A small tailstock slides along its base on one miniature rail and is then clamped. The saddle joins it to carriage and base. Datum: the base's top, under the tailstock's middle; x along the travel.

- Carriage: 45.4 long, 27 wide, top at z 11, centred at y -36.5. Four M3 threads, 3.5 deep, at ±10 by ±10 about that centre. Its true edge is at y -23.
- Rail: 12 wide, top at z 6.
- Base: flat, 100 wide, with M6 threads every 10 mm along y 39. Three clamp screws, 20 apart, must hold the saddle at any x.
- End stops: screw heads 10 across and 6 high, on y 39, met 34 from the middle.
- Tailstock: foot 80 x 44 at z 40; four M5 threads at x ±31, y ±13; two 5 mm dowels at x ±20, y 0.
- Loads at z 65: 500 N along, 200 N across.
- Clamping mustn't load the carriage's balls.
- Yearly need: 500.

I mill this from aluminium bar, 80 x 100 x 40, cutting the sole and the carriage's seat in one set-up, because their 11 mm difference in height decides whether the saddle stands level.

The far side stands on the base and the near side only on the carriage, so the near half of the sole is lifted 0.3 mm. The clamp slot runs through the far wing, right over its foot, so the screws press straight into the base. It is 58 long: three screws take up 46, which leaves more than the 10 mm between threads.

The carriage's window bears on the true edge at y -23. Round reliefs in its corners keep the cutter's radius from holding the carriage off. Above it 5 mm of metal remains, so an M3 x 8 screw enters the carriage by 3 of its 3.5 mm.

The tailstock's screws come from below, sunk 10 mm. Pockets 7 mm high take the stop screws' heads.

CAD program (build123d, mm):

```python
"""Saddle."""

from build123d import *

CLEAR = {3: 3.4, 4: 4.5, 5: 5.5, 6: 6.6, 8: 9}
COUNTERBORE = {3: 6, 4: 8, 5: 10, 6: 11, 8: 14}
BASE_W = 100
ROW_Y = 39
DOWEL_HOLE = 7
DOWEL_PRESS = 4.99
RAIL_Y = -36.5
GROOVE_DEPTH = 2
CARRIAGE_W = 27
CARRIAGE_H = 13
CARRIAGE_HOLES = [(x, y) for x in (-10, 10) for y in (-10, 10)]
SADDLE_L = 80
WING_H = 16
RISER_H = 40
WINDOW_L, WINDOW_R, WINDOW_H = 46.5, 3.5, CARRIAGE_H - GROOVE_DEPTH
WINDOW_BACK = RAIL_Y + CARRIAGE_W / 2  # bears on the block's datum edge, between two corner reliefs
TUNNEL_W, TUNNEL_H = 13, 7
SOLE_LIFT, RELIEF_H, RELIEF_W = 0.3, 1.2, 40
STOP_FACE = 34  # the stop screws' heads run in as far as this
CLAMP_SLOT = 58
TAIL_SCREWS, TAIL_SINK = [(x, y) for x in (-31, 31) for y in (-13, 13)], 10
TAIL_DOWELS = [(-20, 0), (20, 0)]
TAIL_W = 44


def face_at(z):
    return Plane.XY.offset(z)


def from_below(z, places=((0, 0),)):
    """Places for holes into a face at z that looks down."""
    return [Location((x, y, z), (180, 0, 0)) for x, y in places]


def sunk(d, sink):
    CounterBoreHole(CLEAR[d] / 2, COUNTERBORE[d] / 2, sink)


def carriage_window():
    with BuildSketch() as window, Locations((0, WINDOW_BACK)):
        RectangleRounded(WINDOW_L, BASE_W / 2, WINDOW_R, align=(Align.CENTER, Align.MAX))
        Rectangle(WINDOW_L, CARRIAGE_W, align=(Align.CENTER, Align.MAX))
        with GridLocations(WINDOW_L - 2 * WINDOW_R, 0, 2, 1):
            Circle(WINDOW_R)
    return window.sketch


with BuildPart() as saddle:
    Box(SADDLE_L, BASE_W, WING_H, align=(Align.CENTER, Align.CENTER, Align.MIN))
    Box(SADDLE_L, TAIL_W, RISER_H, align=(Align.CENTER, Align.CENTER, Align.MIN))
    with BuildSketch(Plane.YZ):  # the far wing stands on the base, the near one on the carriage
        Rectangle(RELIEF_W, 2 * RELIEF_H)
        Rectangle(BASE_W, 2 * SOLE_LIFT, align=(Align.MAX, Align.CENTER))
        with Locations((RAIL_Y, 0)):
            Rectangle(TUNNEL_W, 2 * TUNNEL_H)
    extrude(amount=SADDLE_L, both=True, mode=Mode.SUBTRACT)
    extrude(carriage_window(), WINDOW_H, dir=(0, 0, 1), mode=Mode.SUBTRACT)
    with BuildSketch(), Locations([(way * (STOP_FACE + 15), ROW_Y) for way in (-1, 1)]):
        SlotOverall(30, TUNNEL_W)
    extrude(amount=TUNNEL_H, mode=Mode.SUBTRACT)
    with BuildSketch(), Locations((0, ROW_Y)):
        SlotOverall(CLAMP_SLOT, CLEAR[6])
    extrude(amount=WING_H, mode=Mode.SUBTRACT)
    with Locations([(x, RAIL_Y + y) for x, y in CARRIAGE_HOLES]):
        Hole(CLEAR[3] / 2)
    with Locations(from_below(0, TAIL_SCREWS)):
        sunk(5, TAIL_SINK)
    with Locations(face_at(RISER_H)), Locations(TAIL_DOWELS):
        Hole(DOWEL_PRESS / 2, DOWEL_HOLE)

result = saddle.part
```
